Design the outer cover of a robot's hub-motor wheel. It closes the motor against water, set on the rim with liquid gasket, and holds the outer wheel bearing. Take the rim's outer face as datum. The rim is 127 mm across, with a 113 mm bore and six M3 threads on a 120 mm circle. The bearing, 28 mm outside and 7 mm wide, lies from 2 mm inside the datum to 5 mm outside it, and the fixed axle ends flush with the bearing's outer side. A ring encoder, 34 by 48 mm, is bonded to the cover's inner side, its seat 2 mm inside the datum. About 300 N comes through the bearing, which must run true to the rim. The cover may stand out 10 mm. Wet floors, 2,000 covers a year.

Everything here depends on the bearing being concentric with the rim. So spigot and bearing seat are turned in one chucking, from 6061 aluminium billet. That needs no casting tool, which suits 2,000 a year.

The spigot is 113 h6 across (112.978 to 113.000 mm) and 2 mm deep. It is there to centre the cover in the rim's bore and take the radial load, so that the six screws only clamp. At 112.9 mm it would be too loose for that: with 0.1 mm of play in the 113 mm bore, the bearing could sit 0.05 mm off centre and run out by 0.1 mm. The rim's designer is asked to hold the bore to 113 H7 (113.000 to 113.035 mm); that leaves the bearing at most 0.03 mm off centre. Its end face is also the encoder's seat. The bearing pocket is 27.98 mm for a press fit, with a shoulder that touches only the outer ring. At 300 N over 28 × 7 mm the seat sees 1.5 MPa.

Past the shoulder the pocket goes 1 mm deeper, so the turning cover clears the fixed axle. That leaves 2 mm of metal in the middle, and the outside rises to 8 mm above the rim to make room for it. The 131 mm flange is 4 mm thick and covers the joint between rim and tyre.

CAD program (CadQuery, mm):

```python
"""Wheel cover. Z points out of the wheel; the rim's outer face, the brief's datum, lies at Z = 49."""

import cadquery as cq

CLEAR = {3: 3.4, 4: 4.5, 5: 5.5, 6: 6.6, 8: 9}  # clearance holes
RIM_BORE_R = 56.5
RIM_Z = (12, 49)
COVER_TOP = 57
COVER_PCD = 120
SPIGOT_R = RIM_BORE_R - 0.005  # 113 h6, drawn mid-tolerance; the rim's bore is 113 H7
COVER_SECTION = [(0, 55), (11.5, 55), (11.5, 54), (13.99, 54), (13.99, 47.5), (14.5, 47), (SPIGOT_R - 0.5, 47), (SPIGOT_R, 47.5),
                 (SPIGOT_R, RIM_Z[1]), (65.5, RIM_Z[1]), (65.5, 52), (64.5, 53), (55.5, 53), (49, COVER_TOP), (0, COVER_TOP)]

cover = (
    cq.Workplane("XZ")
    .polyline(COVER_SECTION)
    .close()
    .revolve(360, (0, 0), (0, 1))
    .copyWorkplane(cq.Workplane("XY", origin=(0, 0, 53)))
    .polarArray(COVER_PCD / 2, 30, 360, 6)
    .hole(CLEAR[3], 5)
)

result = cover
```
